- Job: close the hatch in a firefighting robot's deck against spray, and carry what is mounted there. Zero is the hull's middle, x to the rear.
- Hatch 820 × 384 in a deck of 940 × 451. Between deck and cover lies a rubber gasket, with 1.6 mm washers round the screws.
- M6 threads in the deck: at x ±426 with y 0, ±100, ±200; and at y ±204 with x ±74, ±222, ±370. The second group also holds two rails, 30 wide, that carry the water cannon.
- Antennas with M16 threads at (354, -168) and (348, 168), an M16 cable gland at (312, -168), an M32 breather at (-14, 150).
- The fuses, at x -200 to -144 and y -108 to 108, must be reachable with the rails on. Their lid is 300 × 372, centred at x -262, with M4 screws at (±138, ±174), (±46, ±174) and (±138, ±58) from there.
- Radiant heat, water. 60 a year.

This is a flat lid with many holes, so I laser cut it from 5052 sheet, 3.04 mm thick, and powder coat it. The cannon's load does not bend it. The rails lie over the hatch's rim, and the washers pass their force straight into the deck.

At 880 × 440 mm it overlaps the hatch by 30 mm at the ends and 28 mm along the sides, enough for a gasket on both sides of the screws. Twenty-two holes of 6.6 mm take the M6 screws, never more than 148 mm apart, so the gasket stays pressed.

For the fuses I cut an opening of 252 × 324 mm under their lid. It leaves a 24 mm rim for the lid's gasket and clears the rails. A 3 mm sheet holds few turns of thread, so twelve M4 clinch nuts are pressed in from below.

The fittings get holes of 16.4 and 32.4 mm. Edges are broken on the router before coating.

CAD program (CadQuery, mm):

```python
"""Deck cover."""

import cadquery as cq

CLEARANCE = {3: 3.4, 4: 4.5, 5: 5.5, 6: 6.6, 8: 9, 10: 11, 12: 13.5, 16: 17.5}
CLINCH = {4: (5.4, 7.9, 2), 6: (8.7, 11, 4)}  # clinch nuts: hole, outside, height
SIDES = (-1, 1)


def quad(x, y):
    return [(a * x, b * y) for a in SIDES for b in SIDES]


COVER_T = 3.04
COVER = (880, 440)
HATCH_R = 12
SERVICE_X = -262
SERVICE_HOLE = (252, 324)
SERVICE_POINTS = quad(138, 174) + quad(46, 174) + quad(138, 58)
COVER_NUTS = [(SERVICE_X + x, y) for x, y in SERVICE_POINTS]
RAIL_Y = 204
RAIL_SCREWS = (-370, -222, -74, 74, 222, 370)
COVER_SCREWS = [(s * 426, y) for s in SIDES for y in (-200, -100, 0, 100, 200)]
RAIL_POINTS = [(x, s * RAIL_Y) for x in RAIL_SCREWS for s in SIDES]
ROD_AT = (354, -168)
WHIP_AT = (348, 168)
GLAND_AT = (312, -168)
BREATHER_AT, BREATHER_D = (-14, 150), 32  # under a plate that carries the water cannon, out of flame and spray; it keeps the suction in the hull under 2 kPa when water cools it by 30 K a minute


def rounded_plate(width, height):
    return cq.Workplane("XY").rect(width, height).extrude(COVER_T).edges("|Z").fillet(HATCH_R)


cover = (
    rounded_plate(*COVER)
    .cut(rounded_plate(*SERVICE_HOLE).translate((SERVICE_X, 0, 0)))
    .faces(">Z")
    .workplane(origin=(0, 0, COVER_T))
    .pushPoints(COVER_SCREWS + RAIL_POINTS)
    .hole(CLEARANCE[6])
    .pushPoints([ROD_AT, WHIP_AT, GLAND_AT])
    .hole(16.4)
    .pushPoints([BREATHER_AT])
    .hole(BREATHER_D + 0.4)
    .pushPoints(COVER_NUTS)
    .hole(CLINCH[4][0])
)

result = cover
```
